- Forms the bent top of a robot arm's leg and holds one end of the elbow pivot.
- Datum: the knee point, where the centre lines of leg and stub cross.
- Leg: steel tube, 35 mm square with a 2.5 mm wall, cut for a bend of 58°.
- Pivot: a steel boss 28 mm across and 38 mm long lies square to the plane of the bend, on an axis 87 mm from the datum along the stub.
- Beside it, the forearm's hub ends 21 mm inboard of the leg's middle plane, and the pivot's washer sits 25 mm outboard.
- The elbow's actuator can load the pivot with 4.5 kN, in the plane of the bend.
- Outdoors, knocked about. Two per robot, 50 a year.

I continue the leg's own section, 35 x 2.5 mm square tube in S355. Cut at 29°, half the bend, its walls meet the leg's edge to edge for welding.

The knee is the worst section: 4.5 kN x 87 mm = 390 N m on about 3,160 mm³ gives 124 MPa, well under 355.

A 28 mm hole through both side walls takes the boss. It leaves only 3.5 mm of wall above and below, so the boss has to be welded in to carry the load across. The tube runs 22 mm past the pivot, which keeps 8 mm of metal behind the hole.

Sawing and drilling are all it needs. The piece is small enough to tumble, which takes the edges off before painting.

CAD program (CadQuery, mm):

```python
"""Leg stub."""

import math
import cadquery as cq

LEG = 35
LEG_WALL = 2.5
KNEE, STUB_L, STUB_NOSE, TUBE_R = 58, 87, 22, 3
BOSS_D = 28


def box_tube(w, h, wall, span, r=TUBE_R):
    length = span[1] - span[0]
    base = cq.Workplane("XY", origin=(0, 0, span[0]))
    outer = base.rect(w, h).extrude(length).edges("|Z").fillet(r)
    inner = base.rect(w - 2 * wall, h - 2 * wall).extrude(length)
    if r > wall:
        inner = inner.edges("|Z").fillet(r - wall)
    return outer.cut(inner)


rise = LEG * math.tan(math.radians(KNEE / 2))
mitre = (
    cq.Workplane("YZ")
    .polyline([(-LEG, -rise), (LEG, rise), (LEG, -2 * LEG), (-LEG, -2 * LEG)])
    .close()
    .extrude(LEG, both=True)
)
boss_hole = cq.Workplane("YZ").center(0, STUB_L).circle(BOSS_D / 2).extrude(LEG, both=True)

result = (
    box_tube(LEG, LEG, LEG_WALL, (-LEG, STUB_L + STUB_NOSE))
    .cut(mitre)
    .cut(boss_hole)
)
```
